Joins a robot thumb's first segment rigidly to its swing axis. Datum: on that axis, y along it, x toward the thumb; mm.

- Swing pin: 3.96 diameter. Room in the base: y −1.6 to 8, 11.6 across; for a stop, 10.1 radius from y 3.6 to 8. Travel 88°.
- Segment: first cross pin, 2 diameter, at (18, 0, −2), the segment turned −70.5° about x. Its end is round about that pin, 8.1 radius over the teeth, with a centre slot 4.4 wide. Below, flats 7 long run off the 7.5 radius lands at 45°. Above, its back is flat, 5.8 over the pin, from 6.2 to 5 behind it; there a rail rises, which overhangs the flat from 7.8 up.
- Two 0.6 tendon strands leave pulleys on the swing axis at y −5.05 and −2.35, z −4.3. They reach the segment 5.25 past its pin, 3.7 below it and 1.5 either side of its middle.
- The strands turn the segment on its pin with 0.7 N m, and 1.1 N m in a hard tug.
- A 1.5 elastic cord from the base, near y 1, opens the thumb against 12 N mm of weight.
- 60 a year.

One cross pin can't stop the segment from turning under 0.7 N m, so the root cradles its round end. A tongue 4.1 mm wide enters the slot and takes the pin. A shoe lies on the lower flats with 0.1 mm of play, and a lip reaches over the back, so pin, shoe and lip share the moment.

Inside the slot a gusset ties the tongue to the lip, and a 2 mm rib ties it to the shoe. One strand's hole slants through this rib, and leaves only 0.8 mm of its thickness where it meets the cradle. I estimate 28 MPa in the corners at 0.7 N m. The hard tug goes well beyond that, so the cradle needs a load test.

Each strand has its own 1.3 mm hole, drawn along its straight line from pulley to pulley, so it doesn't rub.

The hub is 11 mm across and 9.2 mm long, with a lug at its rear as the open stop. A horn holds the elastic cord in a hole whose line passes 10.3 mm from the axis, for leverage.

The twisted cradle and slanted holes suit powder printing in PA12; the pin holes are reamed.

The model, in build123d:

```python
"""Thumb root. Turns on the swing pin (its y axis), and cradles the thumb's first segment."""

import math
from collections import namedtuple
from build123d import *

LEAD_IN = 0.4
TENDON, STRAND_Y = 0.6, 1.5  # it runs out to a digit's tip and back, one strand on each side of the middle
# The tendon's pulleys are ball bearings. With each: its static rating, and the most that the tendon's peak pull puts on it
Pulley = namedtuple("Pulley", "bore d width flange flange_t")
FINGER_PULLEY = Pulley(2, 6, 2.3, 7.5, 0.6)  # F692, beside one joint: 99 N, 73 N
SEGMENT_PULLEY = Pulley(2, 7, 2.5, 7, 0)  # MR72, between two joints: 129 N, 110 N with the fingertip on the palm
TIP_PULLEY = Pulley(4, 9, 2.5, 10.3, 0.6)  # F684, in the tips and as the thumb's idlers: 227 N, 182 N
GUIDE_PULLEY = Pulley(3, 8, 3, 9.5, 0.7)  # F693, the thumb's guides: 180 N, 147 N
SMALL_PULLEY = Pulley(4, 8, 2, 9.2, 0.6)  # MF84, on the swing pin: 141 N, 136 N
LARGE_PULLEY = Pulley(4, 9, 4, 10.3, 1)  # F684ZZ, in the palm: 227 N, 185 N
FINGER_R, SEGMENT_R, TIP_R, GUIDE_R, SMALL_R, LARGE_R = (
    (pulley.d + TENDON) / 2 for pulley in (FINGER_PULLEY, SEGMENT_PULLEY, TIP_PULLEY, GUIDE_PULLEY, SMALL_PULLEY, LARGE_PULLEY))
MODULE = 0.75
TEETH = 20
TOOTH_HEIGHT = 0.6
ROLL_R = MODULE * TEETH / 2
SPAN = 10.5  # between the two sector pins of a segment
BEND = 90  # range of each rolling joint
STOP_FLAT = 7  # the lands roll on each other and bear the tendon's pull; at the stop, it presses their flats with 15 MPa
SLOT = 2.2
LAND_TO = 3.7
SIDE = 6.6
TUBE_Z = 3.8
CORD_HOLE = 2.2
SHOULDER = 1.8
RAIL_FOOT = 5.9
RAIL_TOP = 7.5
HORN_ROOT = -5
PULLEY_X = SPAN / 2
PULLEY_Z = -7.5
PIN = 2
PRESS, REAM_STOCK = 0.03, 0.02  # a pin's interference; what a printed hole leaves for the reamer
PIN_HOLE = PIN - PRESS - REAM_STOCK
ROLLER_D = 5.4
TONGUE = SLOT - 0.15
CRADLE_SHOE, SHOE_PLAY = [(STOP_FLAT, 0), (STOP_FLAT, 2), (3, 3.5), (2, 0)], 0.1
SWING_Y = 21
THUMB_SEAT, THUMB_TWIST = (18, 0, -2), 19.5  # the first segment's first pin, from the swing axis
HUB_R = 5.5
HUB_FROM = 19.6
HUB_TO = 28.8
SWING_PIN = 4
LUG_R, LUG_WIDTH, LUG_T = 9.5, 5, 4  # at the hub's rear end: the open thumb's stop
THUMB_CORD_Y = 17.3
PAIR_GAP = 0.1  # between two pulleys that lie flange to flange
CRADLE_BACK, CRADLE_HOLLOW, CRADLE_ARC = -10.6, ROLL_R + TOOTH_HEIGHT + 0.3, (246, 168)
CRADLE = [(-ROLL_R - 0.05, SHOULDER, 0), (-ROLL_R - 0.05, TUBE_Z + 0.7, 0), (-6.3, RAIL_FOOT, 0), (HORN_ROOT - 0.3, RAIL_FOOT, 0), (HORN_ROOT - 0.3, RAIL_TOP, 0.6),
          (CRADLE_BACK, RAIL_TOP, 0.6), (CRADLE_BACK, -6, 2), (-6.6, -10.2, 3), (-3.4, -10.2, 0.5)]
CRADLE_GUSSET = [(-10, ROLLER_D / 2), (-2, ROLLER_D / 2), (-5.4, 6.9), (-10, 6.9)]
CRADLE_RIB, CRADLE_RIB_T, CRADLE_HOLE = [(0.8, 0), (-10, 0), (-10, -5), (-6, -9), (-1.5, -10), (0.8, -7.7)], 2, 1.3
HORN_AT, HORN_WIDTH = (8.6, 4, 10.3), 5.4
HORN_BACK, HORN_FRONT = [(3, HUB_R - 1), (6.8, 7.8), (6.6, 12)], [(9, 12.7), (10, 8.5), (9.4, 2)]


def polar(r, angle, x=0, y=0):
    return x + r * math.cos(math.radians(angle)), y + r * math.sin(math.radians(angle))


def side(y):
    """The plane of side views at y; an extrusion from it runs toward -y."""
    return Plane.XZ.offset(-y)


def along_y(x, y, z):
    """Places a piece with its z axis along +y."""
    return Location((x, y, z), (-90, 0, 0))


def along_x(x, y, z):
    """Places a piece with its z axis along +x."""
    return Location((x, y, z), (0, 90, 0))


def turned(profile):
    """A solid of revolution about z through the points (r, z)."""
    with BuildPart() as solid:
        with BuildSketch(Plane.XZ):
            Polygon(*profile, align=None)
        revolve(axis=Axis.Z)
    return solid.part


LOW = (Align.CENTER, Align.CENTER, Align.MIN)
UPSIDE_DOWN = Rot(180, 0, 0)


def lead_in(d, size=LEAD_IN):
    """The chamfer at the mouth of a hole that looks along +z."""
    return turned([(0, 0), (d / 2 + size, 0), (d / 2 - 0.1, -size - 0.1), (0, -size - 0.1)])


def shoe(corners):
    """Lies on the stop flats of a segment's trailing end."""
    points = [polar(along, -BEND / 2 - 90, *polar(ROLL_R + SHOE_PLAY + off, -BEND / 2)) for along, off in corners]
    with BuildPart() as wedge:
        with BuildSketch(side(LAND_TO)):
            Polygon(*[(-x, z) for x, z in points], align=None)
        extrude(amount=2 * LAND_TO)
    return wedge.part


SEAT = Pos(THUMB_SEAT) * Rot(THUMB_TWIST - 90, 0, 0)  # the first segment, on the root

with BuildPart() as cradle:
    with BuildSketch(side(SIDE)):
        with BuildLine():
            lower, upper = (polar(CRADLE_HOLLOW, angle) for angle in CRADLE_ARC)
            FilletPolyline(*[corner[:2] for corner in CRADLE], lower, radius=[corner[2] for corner in CRADLE[1:]])
            RadiusArc(lower, upper, CRADLE_HOLLOW)
            Line(upper, CRADLE[0][:2])
        make_face()
    extrude(amount=2 * SIDE)
    add(shoe(CRADLE_SHOE))
    # The tongue in the segment's slot, for its first pin, with its gusset and its rib
    with BuildSketch(side(TONGUE)):
        Circle(ROLLER_D / 2)
        Rectangle(-CRADLE_BACK, ROLLER_D, align=(Align.MAX, Align.CENTER))
        Polygon(*CRADLE_GUSSET, align=None)
    extrude(amount=2 * TONGUE)
    with BuildSketch(side(CRADLE_RIB_T / 2)):
        Polygon(*CRADLE_RIB, align=None)
    extrude(amount=CRADLE_RIB_T)
    with Locations(along_y(0, 0, 0)):
        Cylinder(PIN_HOLE / 2, 2 * SLOT, mode=Mode.SUBTRACT)
with BuildPart() as root:
    add(cradle.part.moved(SEAT))
    with BuildSketch(side(HUB_TO - SWING_Y)):
        Circle(HUB_R)
        Rectangle(THUMB_SEAT[0] + CRADLE_BACK + 1, 2 * HUB_R, align=(Align.MIN, Align.CENTER))
    extrude(amount=HUB_TO - HUB_FROM)
    with Locations((0, HUB_TO - SWING_Y, 0)):
        Box(LUG_R, LUG_T, LUG_WIDTH, align=(Align.MAX, Align.MAX, Align.CENTER))
    with BuildSketch(side(HORN_AT[1] + HORN_WIDTH / 2)):
        with BuildLine():
            ThreePointArc(*HORN_BACK)
            Line(HORN_BACK[-1], HORN_FRONT[0])
            ThreePointArc(*HORN_FRONT)
            Line(HORN_FRONT[-1], HORN_BACK[0])
        make_face()
    extrude(amount=HORN_WIDTH)
    with Locations(along_y(0, 0, 0)):
        Hole(SWING_PIN / 2)
    # The hole for the return cord, and one along each strand's line from its swing pulley to the segment's pulley
    with Locations(along_x(*HORN_AT)):
        Cylinder(CORD_HOLE / 2, HORN_AT[0], mode=Mode.SUBTRACT)
    for hand in (-1, 1):
        start = Vector(0, THUMB_CORD_Y - SWING_Y + hand * (PAIR_GAP + SMALL_PULLEY.flange_t + SMALL_PULLEY.width) / 2, -SMALL_R)
        run = (SEAT * Pos(PULLEY_X, hand * STRAND_Y, PULLEY_Z + SEGMENT_R)).position - start
        with Locations(Plane(start, z_dir=run)):
            Cylinder(CRADLE_HOLE / 2, run.length, align=LOW, mode=Mode.SUBTRACT)
    with Locations(along_y(0, HUB_FROM - SWING_Y, 0) * UPSIDE_DOWN):
        add(lead_in(SWING_PIN), mode=Mode.SUBTRACT)

result = root.part
```
